Heating mats on a vacuum valve are fed with 230 V. This part covers their terminals, on the valve's side wall. We need 400 a year, and tooling for the whole valve may cost at most €20,000.

Sizes in mm from the middle of its seat: X right, Y up, Z outward.

- Seat: flat insulating frame, 84 x 82, with M3 threads at (-37, 36) and (37, -36)
- To clear: screw heads, 5.5 across and 3 high, at (31.5, 27.5) and (-31.5, -35.5); fuse tags up to Z 2.5
- Reset plunger on the Z axis: 6.4 finger ending at Z 24; 9.4 collar with its shoulder at Z 20.3, to be kept captive
- Heater lead enters from above through an M12 gland, 15 across flats inside and outside; hand tugs on the lead
- Wall behind the seat up to 120 °C; no access to live parts; self-extinguishing

The cover must insulate 230 V and keep its shape near a 120 °C wall. Flame-retardant polycarbonate does both; it softens at about 145 °C. For 400 a year a thermoforming tool is much cheaper than an injection mould. That asks for one 2 mm sheet, 3° draft and rounded edges, with the holes drilled afterwards.

The walls will not keep the 2 mm drawn. The cover has about 1.8 times the area of its 84 x 82 footprint, so the sheet thins to about 1.1 mm on average, and to less low on the walls. That still insulates 230 V, but the grade must be rated self-extinguishing at the thinnest wall, not only at 2 mm, and the wall round the gland must be proved against tugs on the first formings. The tool must be a male one, cut to the inner faces drawn plus the sheet's shrinkage, so that the plunger's collar and the screw heads keep their room whatever the thinning. At about 0.6 % the shrinkage takes 0.2 mm at the lower wall, more than the screw head there has to spare.

The plunger sets the depth of 23 mm: the front's inner face lies 0.7 mm beyond the collar, and the finger stands 1 mm proud. The 7 mm hole passes the finger but holds the collar.

The lower wall stands 0.5 mm from the seat's edge to clear a screw head. That head has only about 0.1 mm, to be checked on the first formings. Two opposite corners are cut back 16 mm, leaving flange for the fixing screws and their 7 mm washers.

The gland hole is centred 11 mm out, so the 15 mm flats sit between the flange and the front edge's 4 mm radius.

The part in build123d (millimetres):

```python
"""Terminal box."""

from math import radians, tan
from build123d import *

BOX_W = 84
BOX_H = 82
BOX_D = 23
BOX_T = 2
BOX_CUT = 16
BOX_DRAFT = 3
BOX_SCREWS, RESET_D, GLAND_D, GLAND_AT = [(-37, 36), (37, -36)], 7, 12, (2, 11)
GLAND = Pos(GLAND_AT[0], BOX_H / 2 - 0.5 - GLAND_AT[1] * tan(radians(BOX_DRAFT)), GLAND_AT[1]) * Rot(BOX_DRAFT - 90, 0, 0)
UP = (Align.CENTER, Align.CENTER, Align.MIN)
CLEAR = {3: 3.4, 4: 4.5, 5: 5.5, 6: 6.6, 8: 9}


def bores(level, places, d, depth):
    """Holes that go down from a height or plane, or up if the depth is negative."""
    plane = level if isinstance(level, Plane) else Plane.XY.offset(level)
    hole = Solid.make_cylinder(d / 2, abs(depth), Plane.XY.offset(min(0, -depth)))
    return [plane.location * (at if isinstance(at, Location) else Pos(at)) * hole for at in places]


def box_form(inset):
    w, h, cut = BOX_W / 2 - 0.5, BOX_H / 2 - 0.5, BOX_CUT
    with BuildPart() as form:
        with BuildSketch() as plan:
            Polygon((-w, -h), (w - cut, -h), (w, cut - h), (w, h), (cut - w, h), (-w, h - cut), align=None)
            fillet(plan.vertices(), 6)
            if inset:
                offset(amount=-inset)
        extrude(amount=BOX_D - inset, taper=BOX_DRAFT)
        fillet(form.edges().group_by(Axis.Z)[-1], 4 - inset)
    return form.part


with BuildPart() as box:
    Box(BOX_W, BOX_H, BOX_T, align=UP)
    add(box_form(0))
    add(box_form(BOX_T), mode=Mode.SUBTRACT)
    add(bores(BOX_T, BOX_SCREWS, CLEAR[3], BOX_T), mode=Mode.SUBTRACT)
    add(bores(BOX_D, [(0, 0)], RESET_D, BOX_T), mode=Mode.SUBTRACT)
    add(bores(Plane(GLAND).offset(1), [(0, 0)], GLAND_D + 0.2, 2 * BOX_T), mode=Mode.SUBTRACT)

result = box.part
```
